- Carries the whole upper body of a fighting robot on the horn of its waist servo, which turns ±90°.
- Datum: the horn's upper face, on its upright axis. The horn is 20 mm across, with eight M2 threads on a 14.8 mm circle and a 7.4 mm screw head. A thrust ring round it bears on this part's underside.
- Front and back torso plates: inner faces 30 mm ahead of the axis and 16 mm behind it. Each has two M2 screws, 12 mm left and right, 15.25 mm up.
- Side webs, running up to the shoulders: inner faces 17.25 mm left and right. Each has two M2 screws, 22 mm ahead and 8 mm behind, 20.75 mm up.
- All these screws come from outside once the torso is in place, when nothing can be held inside.
- Load: 4.1 N m of turning, and 10.7 N m of tilt when one arm lifts sideways: its two shoulder servos stall at 8.2 N m, 80 mm out from the axis, with the load 257 mm further out.
- 40 a year.

Four upright faces have to be reached from one horn, so I fold an open box from a single 1.5 mm 5052 blank: a floor and four walls. Laser cutting and bending suit 40 a year, and the box needs no welding.

Front and back walls lie on the torso plates; the side walls stand 0.1 mm inside the webs, so the torso drops over them. Eight 4.2 mm holes take self-clinching M2 nuts, since a loose nut inside couldn't be held. Each wall is narrower at its bend than above it, which keeps the four bends apart at the corners.

The floor is flat round the horn, so the thrust ring meets it and eases the pull of the tilt on the centre screw. It has the horn's full ring of eight holes. Four screws are enough: 4.1 N m on a 7.4 mm radius is 139 N each, and the tilt pulls on the worst two with about 280 N each, where an M2 screw of class 4.8 takes 640 N.

On its own, the floor is too weak for the tilt. From the screw heads, 9.4 mm from the axis, to the walls, 16 mm out, it bends like a round plate with a rigid middle and a fixed rim: 0.79 × 10,700 / (16 × 1.5²) = 235 MPa, and 5052-H32 yields at 193 MPa. So a stiffening plate lies on the floor inside the box, clamped by M2x8 horn screws. It is a piece of its own, and I ask its designer for 4 mm of 6061-T6, 27 × 39 mm, with the floor's holes in the same places. At 27 mm it drops in between the nuts of the side walls, which leave 28.3 mm. It backs the floor where the tilt lifts it; where the tilt presses it down, the thrust ring does. The screws end 2.5 mm deep in the 3 mm horn; with a thinner plate they could come out below it and rub on the servo case, 0.75 mm away. The plate's rim is loose, which raises the factor to about 1.1, so that plate alone sees 1.1 × 10,700 / (16 × 4²) = 46 MPa, and 6061-T6 yields at 276 MPa. The program below builds the box alone, and the torso doesn't go on without the plate.

The part in CadQuery (millimetres):

```python
"""Waist bracket. The origin is the top of the floor in the middle of the box: 1.5 above the horn's face and 7 ahead of its axis. -y is ahead, z is up."""

from math import cos, radians, sin
import cadquery as cq

SHEET = 1.5
BEND_R = SHEET
M2_FREE = 2.2
CLINCH_D = 4.2  # holes for the M2 self-clinching nuts
CHANNEL_PLAY = 0.1  # a side, between the side walls and the webs; the screws close it
TAIL = 32
SERVO_W = 32
SERVO_H = 32.5
FACE, SIDE = SERVO_H / 2, SERVO_W / 2
HORN_PCD = 14.8
HORN_FACE = 20
HORN_EYE = 8.5
WAIST_Y = 7
WAIST_Z = TAIL - FACE
WAIST_FLOOR = WAIST_Z + HORN_FACE + SHEET
PITCH_HORN_X = 55
PITCH_X = PITCH_HORN_X - HORN_FACE
WEB_X, WEB_SCREW = PITCH_X - FACE - SHEET, (15, 56.5)
TORSO_HALF = 21.5
STEM_SCREW = (12, 51)


def polar(r, angle, centre=(0, 0)):
    return centre[0] + r * cos(radians(angle)), centre[1] + r * sin(radians(angle))


def both_sides(*half):
    """The corners of an outline that is symmetric about its upright axis."""
    return [*half, *((-u, v) for u, v in half[::-1])]


def bend(plane, at, length):
    """A bend that leaves the floor at `at` along the plane's x and turns up, centred on the plane."""
    centre = (at, BEND_R)
    inner, outer = BEND_R, BEND_R + SHEET
    return (
        cq.Workplane(plane)
        .moveTo(at, 0)
        .threePointArc(polar(inner, -45, centre), (at + inner, BEND_R))
        .lineTo(at + outer, BEND_R)
        .threePointArc(polar(outer, -45, centre), (at, -SHEET))
        .close()
        .extrude(length / 2, both=True)
    )


half = WEB_X - CHANNEL_PLAY - SHEET
side, end = half - BEND_R, TORSO_HALF - BEND_R

# flat for the thrust ring below and the 27 x 39 stiffening plate above, a piece of its own
floor = (
    cq.Workplane("XY")
    .rect(2 * side, 2 * end)
    .center(0, WAIST_Y)
    .circle(HORN_EYE / 2)
    .polarArray(HORN_PCD / 2, 0, 360, 8)
    .circle(M2_FREE / 2)
    .extrude(-SHEET)
)

cheek = (
    cq.Workplane("YZ", origin=(half, 0, 0))
    .polyline(both_sides((end - 0.5, BEND_R), (end - 0.5, 3), (end + 1, 4.5), (end + 1, 24)))
    .close()
    .extrude(SHEET)
    .edges("|X and >Z")
    .fillet(2)
    .union(bend("XZ", side, 2 * end - 1))
)

flange = (
    cq.Workplane("XZ", origin=(0, TORSO_HALF, 0))
    .polyline(both_sides((side - 0.5, BEND_R), (side - 0.5, 3), (SIDE + 1, 6), (SIDE + 1, 19), (8, 19), (4, 14)))
    .close()
    .extrude(-SHEET)
    .edges("|Y")
    .filter(lambda e: e.Center().z > 10)
    .fillet(1)
    .union(bend("YZ", end, 2 * side - 1))
)

box = (
    floor.union(cheek)
    .union(cheek.mirror("YZ"))
    .union(flange)
    .union(flange.mirror("XZ"))
    .copyWorkplane(cq.Workplane("YZ"))
    .pushPoints([(s * WEB_SCREW[0], WEB_SCREW[1] - WAIST_FLOOR) for s in (1, -1)])
    .circle(CLINCH_D / 2)
    .cutThruAll()
    .copyWorkplane(cq.Workplane("XZ"))
    .pushPoints([(s * STEM_SCREW[0], STEM_SCREW[1] - WAIST_FLOOR) for s in (1, -1)])
    .circle(CLINCH_D / 2)
    .cutThruAll()
)

result = box
```
